A sprocket is bolted to the output face of this clutch flange by twelve M8 screws on a 57 mm radius from 8 degrees, and twenty 8 mm balls drive the flange on the same radius at 0, 20, 40, 51, 71, 82, 102, 115, 152, 164, 175, 186, 213, 239, 256, 267, 281, 310, 321 and 340 degrees. Measured from the output face, the balls must climb 2.2 mm from rest onto a face at 22 mm and run on it when the clutch slips; a 100 mm bearing ring lies from -4 to 12 mm, an 82 mm hub passes through, and a 130 mm skirt turns outside on a 2 mm wide PTFE ring of 128.1 mm bore over a 1.8 mm O-ring. It carries 875 Nm either way and 9 kN toward the output, greased inside and splashed outside; 400 a year.

Balls under high pressure need a hard surface on a tough core, so this is 16MnCr5, turned from tube, case-hardened to 60 HRC and nickel plated outside the ball tracks. The tapped holes stay soft.

Each seat is an 80 degree cone. Its flanks stand at 50 degrees to the face, alike both ways, so torque is equal in both directions. A ball at rest touches 0.8 mm below the face, just under a 2 mm rounded run-out that leads it onto the land. The seats start as countersinks and are spark-eroded true and polished after hardening.

A 4 mm grease well under each seat ends 4.5 mm deep. With 14 mm deep output holes on the same circle, 3.5 mm of steel remains between them.

The bearing ring presses against a shoulder 3.5 mm wide, formed by the 93 mm bore. The seal groove's floor is 125.1 mm, which squeezes the O-ring by 17%.

The model, in CadQuery:

```python
"""Pressure flange, with its output face at z = 17."""

from math import cos, radians, sin, tan
import cadquery as cq

EDGE = 0.5
UNDERCUT, UNDERCUT_W = 0.6, 2  # run-out for the grinding wheel, on the diameter
BEARING_OD = 100
BEARING_W = 16
BEARING_Z = 13
BEARING_TOP = BEARING_Z + BEARING_W
HOUSING_D = BEARING_OD - 0.03
FLANGE_D, FLANGE_Z, FLANGE_TOP, FLANGE_ID = 129.5, 17, 39, 93
OUTPUT_N, OUTPUT_D, OUTPUT_CIRCLE, OUTPUT_DEPTH = 12, 8, 114, 12  # ISO 261 M8; screws of class 10.9 hold the sprocket to 2100 Nm
OUTPUT_AT, OUTPUT_CORE, OUTPUT_DRILLED = 8, 6.8, 14
BALL_D, BALL_R, STROKE = 8, 57, 2.2
BALL_ANGLES = (0, 20, 40, 51, 71, 82, 102, 115, 152, 164, 175, 186, 213, 239, 256, 267, 281, 310, 321, 340)
BALL_Z = FLANGE_TOP + BALL_D / 2 - STROKE
FLANK, SEAT_BLEND = 50, 2  # polished cones with a rounded run-out, on which a ball presses with 4.1 GPa at 875 Nm
SEAT_DEPTH = FLANGE_TOP - BALL_Z + BALL_D / 2 / cos(radians(FLANK))  # to the cone's apex
SEAT_R = SEAT_DEPTH / tan(radians(FLANK))
WELL_D, WELL_DEPTH = 4, 4.5  # grease well under each seat
FLANGE_SEAL = (124, 1.8, 125.1, 2.2, 33)  # it lies still, and presses the rotary seal against the skirt


def polar(r, angle):
    return r * cos(radians(angle)), r * sin(radians(angle))


def turned(*section):
    """A body of revolution from its half section, given as (diameter, z)."""
    return (
        cq.Workplane("XZ")
        .polyline([(d / 2, z) for d, z in section])
        .close()
        .revolve(360, (0, 0, 0), (0, 1, 0))
    )


def band(d1, d2, z1, z2):
    return turned((d1, z1), (d2, z1), (d2, z2), (d1, z2))


def seal_groove(seal, face_d):
    _, _, floor, width, z = seal
    return band(floor, face_d, z - width / 2, z + width / 2)


def output_holes(diameter, depth):
    return (
        cq.Workplane("XY", origin=(0, 0, FLANGE_Z))
        .polarArray(OUTPUT_CIRCLE / 2, OUTPUT_AT, 360, OUTPUT_N)
        .circle(diameter / 2)
        .extrude(depth)
    )


flange = (
    turned((HOUSING_D + 2 * EDGE, FLANGE_Z), (FLANGE_D - 2 * EDGE, FLANGE_Z), (FLANGE_D, FLANGE_Z + EDGE),
           (FLANGE_D, FLANGE_TOP - EDGE), (FLANGE_D - 2 * EDGE, FLANGE_TOP), (FLANGE_ID, FLANGE_TOP),
           (FLANGE_ID, BEARING_TOP), (HOUSING_D, BEARING_TOP), (HOUSING_D, FLANGE_Z + EDGE))
    .cut(band(HOUSING_D, HOUSING_D + UNDERCUT, BEARING_TOP - UNDERCUT_W, BEARING_TOP))
    .cut(seal_groove(FLANGE_SEAL, FLANGE_D))
)
flange = (
    flange.faces(">Z").workplane(origin=(0, 0, FLANGE_TOP))
    .pushPoints([polar(BALL_R, a) for a in BALL_ANGLES])
    .cskHole(WELL_D, 2 * SEAT_R, 180 - 2 * FLANK, WELL_DEPTH)
)
flange = flange.faces(">Z").edges(cq.selectors.RadiusNthSelector(0)).fillet(SEAT_BLEND)
flange = (
    flange
    .cut(output_holes(OUTPUT_D, OUTPUT_DEPTH))
    .cut(output_holes(OUTPUT_CORE, OUTPUT_DRILLED))
)

result = flange
```
